The panel fills the middle of a mower's roof, following the given styling surface, and frames two lids and the stop button.

Datum: lawn under the drive axle's middle; Y rearward, Z up. All symmetrical.
- Edge (x, y): 24, −321.5; 36, −280; 66, −225; 84, −178; 95, −122; 101.5, −48; 87, −14; 85, 82.
- Shell seats, 2.9 mm screws from below: (0, −312, 148), (±47, −214, 185), (±82, −82, 201.5), (±68, 68, 202).
- Lids, up to 179 and 188 wide: Y −200 to −85.5, and −73.5 to 52. Both hinge at the front.
- Their 4 mm pivots lie in open-topped cradles: (±31.6, −209, 197), (±47.1, −82.5, 217.5). Keep them in.
- Button 74 × 39 at Y 55.5, sprung up with 6 N. Its lugs, at X ±39.6, must stop at Z 200.5.
- Two 2.5 mm rain pins: (±3.5, −297.5, 163.5).

Sun and rain; 20,000 a year.

Sun rules the material: ASA keeps its colour and toughness outdoors without paint. The panel is an injection-moulded skin 2.5 mm thick, with its outer form as the parting.

Two openings follow the lids with a gap of 1.2 mm, widened to 3 mm at the hinge edges, where the lids swing. The rear one also takes in the button, which a low raised rim frames at the sides and behind.

The panel also closes what lies open below it. Four pads reach down to 0.2 mm above the pivots, so the lids can't lift out of their cradles. Two more end at Z 200.5 over the button's lugs and stop it against its spring. This saves separate clips, and once the shell is off, seven screws free the lids and the button. The panel itself stays tied to the shell by the leads soldered to its rain pins.

Those screws enter 6.5 mm bosses that hang down to the shell's seats, so no head shows on top. At the front a dish, 14.5 × 7.5 mm at its floor, collects rain round the two pins. They are set in epoxy, in 2.6 mm holes through a boss that gives them 4.5 mm of grip. A press fit would save the glue, but holes of 2.42 mm, 0.08 mm under the pins, would stretch the ASA round each pin by 3.3%, about its yield, and in time it would crack there. The 0.05 mm left all round is room for the epoxy, which must stay off the tops of the pins' heads, where the rain makes contact.

CAD program (build123d, mm):

```python
"""Centre panel."""

import math
from functools import cache
from build123d import *

WALL = 2.5
DRAFT = 1
SHUT_OFF = 3  # lean of an edge at which the halves of a mould meet
SIDES = (1, -1)
BOSS_D = 6.5
PILOT_D = 2.3
CROWN = 2.5
RIDGE = [(-400, 36, 114, 41), (-350, 59.5, 141, 41), (-300, 79, 161.5, 41), (-250, 94.5, 179, 41), (-200, 107, 193, 41), (-150, 117, 202, 41),
         (-100, 123.5, 208, 41), (-50, 126.5, 212.5, 41), (0, 127, 214.5, 41), (50, 125, 213.5, 41), (100, 120, 209, 41), (150, 113, 202, 41)]  # y, x, z, fall outside it
HUMP = [(-300, 22, 157, 30), (-250, 39.5, 184, 31), (-200, 53, 204, 31), (-150, 58.5, 213.5, 22.5), (-100, 61, 220, 19.5), (-50, 62, 224, 18.5), (0, 62, 227, 28), (50, 61, 227.5, 33), (100, 58, 225, 33)]
HUMP_END_Y, HUMP_END_Z, HUMP_END_LEAN = 55, 214, 25
PANEL_END_LEAN = 45
PANEL = [(24, -321.5, 5), (36, -280, 60), (66, -225, 200), (84, -178, 200), (95, -122, 300), (101.5, -48, 15), (87, -14, 30), (85, 82, 14)]
HEIGHT_LID = [(53, -200, 6), (71, -190.5, 4), (82.5, -152, 200), (89.5, -109.5, 4), (60, -85.5, 6)]
KEYPAD_LID = [(62, -73.5, 8), (94, -53, 7), (80.5, -15, 30), (77, 52, 10), (44, 52, 2.5), (44, 34, 2.5)]
LID_GAP, HINGE_GAP, LID_DRAFT = 1.2, 3, 0.7
HEIGHT_HINGE, KEYPAD_HINGE = (-209, 197), (-82.5, 217.5)  # y, z
HEIGHT_ARM_X, KEYPAD_ARM_X, HEIGHT_SEAT, KEYPAD_SEAT = 23, 38.5, 4.5, 0.3  # a lid's seat lies so far over its pivot
ARM_W = 11
PIN_D = 4
PIVOT_PLAY = 0.2
LIDS = [(HEIGHT_HINGE, HEIGHT_ARM_X, HEIGHT_SEAT), (KEYPAD_HINGE, KEYPAD_ARM_X, KEYPAD_SEAT)]
WELL_Z = 192
BUTTON_W = 74
BUTTON_L = 39
BUTTON_Y = 55.5
BUTTON_R = 7
LUG_W = 6
BUTTON_TRAVEL, LUG_X = 6, BUTTON_W / 2 + 2.6  # straight down; a lug on each end stops it under the panel
BUTTON_FOOT = WELL_Z + BUTTON_TRAVEL
PLINTH_X, PLINTH_Y, PLINTH_Z, PAD_X, PAD_H = 42.5, 80, 222, 46, 0.6
RAIN_X = 3.5
RAIN_Y = -297.5
RAIN_Z = 163.5
RAIN_D = 2.5
RAIN_DISH = (14.5, 7.5, 3.6)  # width, length, corner radius
RAIN_BOSS = (17.5, 11, 5.3)  # under the dish
PANEL_SCREWS = [(0, -312, 148), (47, -214, 185), (82, -82, 201.5), (68, 68, 202)]
CRADLE_OUT = ARM_W / 2 + 3.1


def mirrored(half):
    """A whole outline, anticlockwise, from its half on +X."""
    return [*half, *((-c[0], *c[1:]) for c in reversed(half) if c[0])]


def oblong(width, length, radius, x=0, y=0):
    """The corners of a rounded rectangle."""
    return [(x + i * width / 2, y + j * length / 2, radius) for i, j in ((1, -1), (1, 1), (-1, 1), (-1, -1))]


def outline(corners, z=0, grow=0):
    """Lines and corner arcs through (x, y, radius), offset outward by grow."""
    arcs = []
    for before, corner, after in zip([corners[-1], *corners], corners, [*corners[1:], corners[0]]):
        at = Vector(*corner[:2], z)
        u, v = (at - Vector(*before[:2], z)).normalized(), (Vector(*after[:2], z) - at).normalized()
        turn = math.atan2(u.cross(v).Z, u.dot(v))
        out = Vector(u.Y + v.Y, -u.X - v.X).normalized()
        at += out * (grow / math.cos(turn / 2))
        radius = max(corner[2] + (grow if turn > 0 else -grow), 0.3)
        leg = radius * abs(math.tan(turn / 2))
        arcs.append((at - u * leg, at - out * math.copysign(radius / math.cos(turn / 2) - radius, turn), at + v * leg))
    return Wire([edge for arc, following in zip(arcs, [*arcs[1:], arcs[0]]) for edge in (Edge.make_three_point_arc(*arc), Edge.make_line(arc[2], following[0]))])


def slope(degrees):
    return math.tan(math.radians(degrees))


def prism(corners, z0, z1, grow=0, draft=DRAFT):
    """An outline drawn from z0 to z1; it narrows on the way by its draft."""
    if not draft:
        return Solid.extrude(Face(outline(corners, z0, grow)), (0, 0, z1 - z0))
    return Solid.make_loft([outline(corners, z0, grow), outline(corners, z1, grow - abs(z1 - z0) * slope(draft))], ruled=True)


def peg(d, z0, z1, x=0, y=0, draft=DRAFT):
    """A boss or core pin, d across at z0; it narrows toward z1 by its draft."""
    if not draft:
        return Solid.make_cylinder(d / 2, abs(z1 - z0), Plane((x, y, min(z0, z1))))
    return Solid.make_loft([Wire.make_circle(r, Plane((x, y, z))) for r, z in ((d / 2, z0), (d / 2 - abs(z1 - z0) * slope(draft), z1))])


def block(x0, x1, y0, y1, z0, z1):
    return Solid.make_box(abs(x1 - x0), abs(y1 - y0), abs(z1 - z0), Plane((min(x0, x1), min(y0, y1), min(z0, z1))))


def wedge(root, tip):
    """The flat-sided solid between two like polygons."""
    sides = [(root[k - 1], root[k], tip[k], tip[k - 1]) for k in range(len(root))]
    return Solid(Shell([Face(Wire.make_polygon(points)) for points in (root, tip, *sides)]))


def rib(width, length, z0, z1, x=0, y=0, draft=DRAFT):
    """A rib or pad with square corners, width by length at its root z0."""
    less = 2 * abs(z1 - z0) * slope(draft)
    return wedge(*([(*c[:2], z) for c in oblong(width - k, length - k, 0, x, y)] for z, k in ((z0, 0), (z1, less))))


def ridged(rows, depth=0, reach=105):
    """A crowned top between two ridges, with a bevel falling away outside each."""
    sections = []
    for k, (y, x, z, fall) in enumerate(rows):
        a, b = rows[max(k - 1, 0)], rows[min(k + 1, len(rows) - 1)]
        spread, rise, m = (b[1] - a[1]) / (b[0] - a[0]), (b[2] - a[2]) / (b[0] - a[0]), slope(fall)
        top, bevel = depth * math.hypot(1, rise), depth * math.hypot(1, m, rise + m * spread)
        x, z = x - (bevel - top) / m, z - top
        corners = mirrored([(x + reach, y, 0), (x + reach, y, z - reach * m), (x, y, z)])
        crown = Edge.make_spline([corners[2], (0, y, z + CROWN), corners[3]])
        sections.append(Wire([crown if i == 2 else Edge.make_line(corners[i], corners[(i + 1) % 6]) for i in range(6)]))
    return Solid.make_loft(sections)


@cache
def hump(depth, lean=HUMP_END_LEAN):
    """The raised middle that the two lids are part of."""
    end = Plane((0, HUMP_END_Y, HUMP_END_Z), z_dir=(0, 1, slope(lean))).offset(-depth)
    return ridged(HUMP, depth, reach=42).split(end, Keep.BOTTOM)


def screw_bosses(seats):
    """Bosses that hang from a cover down to their seats in the shell, and their pilot holes."""
    return [peg(BOSS_D, z, z + 16, x, y, -DRAFT) for x, y, z in mirrored(seats)], [peg(PILOT_D + 0.1, z - 1, z + 8.5, x, y, 0.6) for x, y, z in mirrored(seats)]


def arm_places(lids=LIDS):
    """The pivot of each hinge arm, and its seat."""
    return [(side * x, y, z, z + seat) for (y, z), x, seat in lids for side in SIDES]


def plinth(grow=0):
    """The rim that stands round the stop button."""
    return prism(oblong(2 * PLINTH_X, PLINTH_Y - 30, 9, y=(PLINTH_Y + 30) / 2), PLINTH_Z + grow, 205, grow - 0.3, -SHUT_OFF)


def lid_opening(lid, foot, draft):
    """A lid's outline with its gap, which is wider at the hinge."""
    (x, y, r), *rest = lid
    return prism(mirrored([(x, y + LID_GAP - HINGE_GAP, r), *rest]), foot, 245, LID_GAP + 16 * slope(draft), draft)


@cache
def panel_form():
    with BuildPart() as form:
        add(ridged(RIDGE))
        add(hump(0, PANEL_END_LEAN) - rib(2 * PLINTH_X + 5, 40, 212, 240, 0, KEYPAD_LID[-1][1] + 20.9, -5))
        add(ridged(RIDGE, -PAD_H) & block(-PAD_X, PAD_X, 40, 90, 200, 230))  # the pad that the plinth stands on
        add(plinth())
        add(prism(oblong(*RAIN_DISH, y=RAIN_Y), RAIN_Z, RAIN_Z + 5, draft=-20), mode=Mode.SUBTRACT)
    return form.part


@cache
def panel_wall():
    bosses, pilots = screw_bosses(PANEL_SCREWS)
    with BuildPart() as room:
        add(ridged(RIDGE, WALL))
        add(hump(WALL, PANEL_END_LEAN) - block(-PLINTH_X - 4, PLINTH_X + 4, 31, 70, 0, 250))
        add(bosses, mode=Mode.SUBTRACT)
        add(prism(oblong(*RAIN_BOSS, y=RAIN_Y), RAIN_Z - 4.5, RAIN_Z + 4, draft=-DRAFT), mode=Mode.SUBTRACT)
        # pads that shut the pivots into their cradles and hold the button down
        add([rib(3, 3.2, z + PIN_D / 2 + PIVOT_PLAY, z + 8, x + math.copysign(CRADLE_OUT, x), y, -DRAFT) for x, y, z, _ in arm_places()], mode=Mode.SUBTRACT)
        add([rib(2.4, LUG_W - 0.6, BUTTON_FOOT + WALL, 220, side * LUG_X, BUTTON_Y, -DRAFT) for side in SIDES], mode=Mode.SUBTRACT)
    with BuildPart() as wall:
        add(prism(mirrored(PANEL), 140, 240, draft=0))
        add(room.part, mode=Mode.SUBTRACT)
        add([lid_opening(HEIGHT_LID, 170, 0), lid_opening(KEYPAD_LID, 205, LID_DRAFT)], mode=Mode.SUBTRACT)
        add(prism(oblong(BUTTON_W + 0.6, BUTTON_L + 16.6, BUTTON_R, y=BUTTON_Y - 8), 195, 230, draft=-DRAFT), mode=Mode.SUBTRACT)
        add(pilots, mode=Mode.SUBTRACT)
        add([peg(RAIN_D + 0.1, RAIN_Z - 6, RAIN_Z + 1, side * RAIN_X, RAIN_Y, 0) for side in SIDES], mode=Mode.SUBTRACT)  # the pins are set in epoxy; a press would crack the ASA
    return wall.part


with BuildPart() as panel:
    add(panel_form())
    add(panel_wall(), mode=Mode.INTERSECT)

result = panel.part
```
